These sheets make up the fixed magnetic core of an eight-pole, 11 kW motor that runs at up to 133 Hz. All positions are from the shaft axis.

- Stack length 170. The motor's yearly volume is 2,500; multiply by the sheets in a stack.
- Rotor: 121 outside, with 1 mm of running clearance.
- Frame: bore 189.75, into which the stack is shrunk by 0.25.
- Two screws with 4 mm points enter the stack's edge by 3 mm, at 45° and 225°, and must stop it turning under 175 N m.
- Winding: 36 coils, two coil sides to a slot, each of 36 wires of 1.0. A strip 5.4 x 1.5 closes each slot towards the rotor.

At 133 Hz, solid iron would heat by eddy currents. Sheets of 0.5 M400-50A limit that, and 340 make up 170 mm. At 850,000 sheets a year, a progressive die is the only sensible tool.

The outside is 190 and the bore 123. Two coil sides to a slot make 36 slots. Parallel teeth 5.6 wide leave slots that widen outward, to 8.9 at the foot. The 72 wires fill about 43% of the room behind the strip. Mouths of 2.8 let the wires in, and the lips beside them hold the strip. A 12 mm yoke carries the flux round.

Four notches, 4.5 wide and 3 deep, line up the sheets for stacking, and two of them take the screws' points. They sit behind teeth, not slots, and about 9 mm of iron is left between notch and slot.

CAD program (CadQuery, mm):

```python
"""Stator lamination."""

import math
import cadquery as cq

FRAME_BORE = 190
DOG_D = 4
SHEET_T = 0.5
STATOR_BORE = 123
SLOTS, TOOTH_W, SLOT_MOUTH, SLOT_LIP, SLOT_TOP, SLOT_FOOT = 36, 5.6, 2.8, 62.6, 63.5, 83
SLOT_STEP = 360 / SLOTS
NOTCH_TURNS, STACK_NOTCH_W, STACK_NOTCH_DEPTH = (45, 135, 225, 315), DOG_D + 0.5, 3  # the stacking fixture's bars line the sheets up in them


def lean(height, degrees):
    return height * math.tan(math.radians(degrees))


def slot_half(radius):
    """Half the width of a slot between parallel teeth."""
    return lean(radius, SLOT_STEP / 2) - TOOTH_W / 2 / math.cos(math.radians(SLOT_STEP / 2))


def slot_outline():
    side = [(STATOR_BORE / 2 - 1, SLOT_MOUTH / 2), (SLOT_LIP, SLOT_MOUTH / 2), (SLOT_TOP, slot_half(SLOT_TOP)), (SLOT_FOOT, slot_half(SLOT_FOOT))]
    return [(x, -y) for x, y in side] + side[::-1]


def stack_notch():
    floor, rim, w = FRAME_BORE / 2 - STACK_NOTCH_DEPTH, FRAME_BORE / 2 + 1.5, STACK_NOTCH_W / 2
    return [(floor, -w), (rim, -w), (rim, w), (floor, w)]


slot = cq.Workplane("XY").polyline(slot_outline()).close().extrude(SHEET_T).edges("|Z and >X").fillet(1)
slots = cq.Workplane("XY").polarArray(0, 0, 360, SLOTS).eachpoint(lambda loc: slot.val().moved(loc))

notch = cq.Workplane("XY").polyline(stack_notch()).close().extrude(SHEET_T)
notches = (
    cq.Workplane("XY")
    .polarArray(0, NOTCH_TURNS[0], 360, len(NOTCH_TURNS))
    .eachpoint(lambda loc: notch.val().moved(loc))
)

sheet = (
    cq.Workplane("XY")
    .circle(FRAME_BORE / 2)
    .circle(STATOR_BORE / 2)
    .extrude(SHEET_T)
    .cut(slots)
    .cut(notches)
)

result = sheet
```
